Job: give the 3 mm ABS back shell of a display figure a screwed fixing on its left side.

A steel plate inside the figure has a flat rear face. Take as datum the centre of its 6.6 mm hole, on that face. An M5 screw comes through from the front and reaches 10 mm past it. The shell's inner face curves away behind the plate. At the datum's height the gap is about 30 mm, growing to 35 mm at 13 mm toward the figure's middle and shrinking to 24 mm at 13 mm outward. It also grows by 1.4 mm for every 10 mm upward.

The screw is undone whenever the shell comes off. A visitor can put 100 N on the fixing in any direction. Two a year; it is never seen.

One end has to be flat and the other has to follow a curve that leans two ways. At two a year a print does that without any tooling, so the lug is sintered in nylon and left unpainted.

It is a 26 mm square block, flat against the steel plate. Its rear end copies the shell's inner face with 0.18 mm left for glue. That bond is about 730 mm². A straight pull of 100 N puts 0.14 MPa on it, and a sideways one, 30 mm away at the plate, about 1 MPa at its edge.

A thread cut in nylon would wear with repeated use. The front face therefore has a 6 mm hole for a brass M5 insert, melted in. The hole is 12 mm deep, which leaves room for the 10 mm of screw. 10 mm of nylon stands round the hole on every side.

CAD program (CadQuery, mm):

```python
"""Left back lug.

The origin is midway between the shoulders, on their axis: x runs to the back, y to the figure's right, z up.
The datum, the centre of the hole on the steel plate's rear face, is at (126.76, -104, -109.72).
"""

import math
import cadquery as cq

LEFT = -1
SHOULDER_Z = 1497
PLATE_5 = 4.76
PLATE_10 = 9.53
PLATE_13 = 12.7
WALL = 3  # of the body's shells
BOND = 0.18
SKIN = 4  # wall of the column behind the figure
FRONT_LEAN = 15
TORSO_ROWS = (
    (-460, 100, 83, 82),
    (-415, 117, 108, 98),
    (-345, 142, 145, 118),
    (-265, 169, 186, 136),
    (-130, 213, 237, 156),
    (-65, 231, 249, 162),
    (0, 252, 230, 162),
    (45, 275, 180, 152),
    (85, 302, 100, 124),
    (123, 334, 0, 0),
)
SEAM_X = 22
SEAM_DRAFT = 12  # each half's oval is centred this far beyond the seam, which gives it draft
MOUNT_Z = 1392
REAR_CARRIER_X = 122
LUG = 26
BACK_LUG_Y = 104


def sin(degrees):
    return math.sin(math.radians(degrees))


def cos(degrees):
    return math.cos(math.radians(degrees))


def steps(first, last, count):
    return [first + (last - first) * k / (count - 1) for k in range(count)]


def crossing(f, low, high):
    """Where f passes from negative, at low, to positive, at high."""
    for _ in range(24):
        middle = (low + high) / 2
        low, high = (middle, high) if f(middle) < 0 else (low, middle)
    return low


def faired(xs, ys):
    """The natural spline through a column of a table of rows."""
    gaps = [b - a for a, b in zip(xs, xs[1:])]
    rates = [(b - a) / h for a, b, h in zip(ys, ys[1:], gaps)]
    bends = [0.0] * len(xs)
    for _ in range(40):
        for k in range(1, len(xs) - 1):
            bends[k] = (6 * (rates[k] - rates[k - 1]) - gaps[k - 1] * bends[k - 1] - gaps[k] * bends[k + 1]) / (2 * (gaps[k - 1] + gaps[k]))

    def value(x):
        k = sum(knot <= x for knot in xs[1:-1])
        t = (x - xs[k]) / gaps[k]
        sag = ((1 - t) ** 3 - (1 - t)) * bends[k] + (t**3 - t) * bends[k + 1]
        return ys[k] + t * (ys[k + 1] - ys[k]) + sag * gaps[k] ** 2 / 6

    return value


def columns(rows):
    """Each further column of a table as a smooth function of the first."""
    keys, *values = zip(*sorted(rows))
    return [faired(keys, column) for column in values]


def section(points):
    """A loft's section: a smooth curve through the points, closed by a straight line."""
    curve = cq.Edge.makeSpline(points, parameters=list(range(len(points))))
    return cq.Wire.assembleEdges([curve, cq.Edge.makeLine(points[-1], points[0])])


BACK_ARM_Z = MOUNT_Z - SHOULDER_Z - (PLATE_13 + PLATE_10 - SKIN) * sin(FRONT_LEAN)
half_width, depth_squared = columns([(z, wide, b * (b + 2 * SEAM_DRAFT)) for z, wide, _, b in TORSO_ROWS])


def above_skin(x, y, z):
    """How far a point lies outside the skin of the torso's rear half, whose level sections are half ovals."""
    d, wide, deep = x - SEAM_X, half_width(z), depth_squared(z)
    value = lambda h: d * (d + 2 * SEAM_DRAFT) - depth_squared(h) * (1 - (y / half_width(h)) ** 2)
    return value(z) / math.hypot(2 * (d + SEAM_DRAFT), 2 * deep * y / wide**2, value(z + 0.5) - value(z - 0.5))


def on_skin(origin, way, offset=0):
    """Where a ray from inside meets the skin, or a layer that lies offset outside it."""
    (x, y, z), (u, v, w) = origin, cq.Vector(*way).normalized().toTuple()
    out = lambda t: above_skin(x + u * t, y + v * t, z + w * t) - offset
    far = next(t for t in range(10, 500, 10) if out(t) > 0)
    t = crossing(out, far - 10, far)
    return cq.Vector(x + u * t, y + v * t, z + w * t)


def skin_arc(z, offset):
    """The rear half of a level section, from seam to seam."""
    deep, wide = math.sqrt(depth_squared(z)), half_width(z)
    return [on_skin((SEAM_X, 0, z), (deep * sin(t), wide * cos(t), 0), offset) for t in steps(0, 180, 17)]


def skin_levels(low, high):
    """Heights for a loft's sections, closer together where the shoulders round off."""
    top = TORSO_ROWS[-1][0]
    return [top - t * t for t in steps(math.sqrt(top - low), math.sqrt(top - high), max(round((high - low) / 24), 5))]


def skin_body(offset, low, high):
    """All that lies within an offset."""
    return cq.Workplane(obj=cq.Solid.makeLoft([section(skin_arc(z, offset)) for z in skin_levels(low, high)]))


side = LEFT

y = side * BACK_LUG_Y

seat = cq.Workplane("YZ", origin=(REAR_CARRIER_X + PLATE_5, y, BACK_ARM_Z))

result = (
    seat.rect(LUG, LUG)
    .extrude(300 - REAR_CARRIER_X - PLATE_5)
    .intersect(skin_body(-WALL - BOND, BACK_ARM_Z - LUG / 2 - 20, BACK_ARM_Z + LUG / 2 + 20))
    .cut(seat.circle(3).extrude(12, combine=False))
)
```
